A tall hood covers the handler of a bench-top plate store. This part closes its top against spills and dust, and steadies the upper edge of a removable rear panel.

Datum: middle of the hood's rear outer face, at its top edge; x right as seen from the front, y forward.
- The hood is 1.5 mm mild steel. Its outer faces run through (−315, 0), (−315, 201.6), (−286, 201.6), (240, 403.5), (315, 403.5) and (315, 0) mm, with 3 mm outside bend radii
- At the rear the hood's sides turn inward 20 mm, leaving 590 mm between them
- The rear panel lies against the plane y = 0. Its upper side screws are 606 mm apart; one more M4 screw, at x = 0 and 10.5 mm below the datum, needs a thread here
- No visible step or gap at the joint with the hood
- Wiped with 70 % ethanol
- Yearly number: 100

The hood is 1.5 mm mild steel, so the roof is DC01 of the same thickness: the two weld together evenly and take one powder coat afterwards. The roof is laser-cut to the hood's outside line, with the same 3 mm corners, and lies on the hood's top edge. The seam can then be ground flush.

At the rear the sheet bends down in a 20 mm flange. It gives the rear panel a seat at its middle, where the panel would otherwise span 606 mm between its side screws; the extra screw halves that to 303 mm. The flange is 586 mm wide and so clears the hood's returns by 2 mm at each end. In the flat blank, a slot 1.5 mm wide and 4.5 mm deep at each end of the bend keeps the sheet from tearing. Left open, both slots would go through the roof, just inside the hood's returns, and a spill would run in there. So they are filled with weld and ground flush with the seam before the powder coat. The model shows the finished roof with the slots closed; the laser's flat pattern needs them added.

M4 would find only 1.5 / 0.7 = 2.1 turns in the sheet, so the flange has a 5.4 mm hole for a clinch nut.

The model, in CadQuery:

```python
"""Roof. Here z is the height above the bench and y runs to the rear; the brief's datum is at (0, 303.5, 878.5)."""

from math import radians, tan
import cadquery as cq

CLINCH = {3: 4.2, 4: 5.4, 5: 6.4}
HALF_W, HALF_D, SHEET = 315, 305, 1.5
CHASSIS_FRONT = -100
HOOD_TOP = 880
SKEW = 21
POST_R = 240
POST_L = -286
HOOD_LEFT = CHASSIS_FRONT + (POST_R - POST_L) * tan(radians(SKEW))
HOOD_BACK = HALF_D - SHEET
HOOD_FLANGE = 20
ROOF_SCREW = (0, 868)


def folded(plane, points, t, span):
    """Sheet of thickness t with inside radii of t, left of the line of two square legs (up, then towards the front), between two offsets of the plane."""
    (x, bottom), (_, top), (end, _) = points
    body = (
        cq.Workplane(plane)
        .workplane(offset=min(span))
        .polyline([(x, bottom), (x, top), (end, top), (end, top - t), (x - t, top - t), (x - t, bottom)])
        .close()
        .extrude(max(span) - min(span))
    )
    middle = sum(span) / 2
    outside = cq.Workplane(plane).plane.toWorldCoords((x, top, middle))
    inside = cq.Workplane(plane).plane.toWorldCoords((x - t, top - t, middle))
    body = body.edges(cq.selectors.NearestToPointSelector(outside.toTuple())).fillet(2 * t)
    return body.edges(cq.selectors.NearestToPointSelector(inside.toTuple())).fillet(t)


def hood_plan():
    return [(-HALF_W, HOOD_BACK), (-HALF_W, HOOD_LEFT), (POST_L, HOOD_LEFT), (POST_R, CHASSIS_FRONT), (HALF_W, CHASSIS_FRONT), (HALF_W, HOOD_BACK)]


half, edge = HALF_W - HOOD_FLANGE - 2, HOOD_BACK - 3 * SHEET
notch = (
    cq.Workplane("XY", origin=(0, HOOD_BACK, HOOD_TOP - SHEET))
    .rect(2 * half, 2 * (HOOD_BACK - edge))  # the blank also has a 1.5 x 4.5 slot at each end of the bend, later welded shut and ground flush
    .extrude(SHEET)
)
roof = (
    cq.Workplane("XY", origin=(0, 0, HOOD_TOP - SHEET))
    .polyline(hood_plan())
    .close()
    .extrude(SHEET)
    .edges("|Z")
    .fillet(2 * SHEET)
    .cut(notch)
    .union(folded("YZ", [(HOOD_BACK, HOOD_TOP - HOOD_FLANGE), (HOOD_BACK, HOOD_TOP), (HOOD_LEFT, HOOD_TOP)], SHEET, (-half, half)))
)
screw_hole = (
    cq.Workplane("XZ", origin=(0, HOOD_BACK, 0))
    .pushPoints([ROOF_SCREW])
    .circle(CLINCH[4] / 2)
    .extrude(SHEET)
)

result = roof.cut(screw_hole)
```
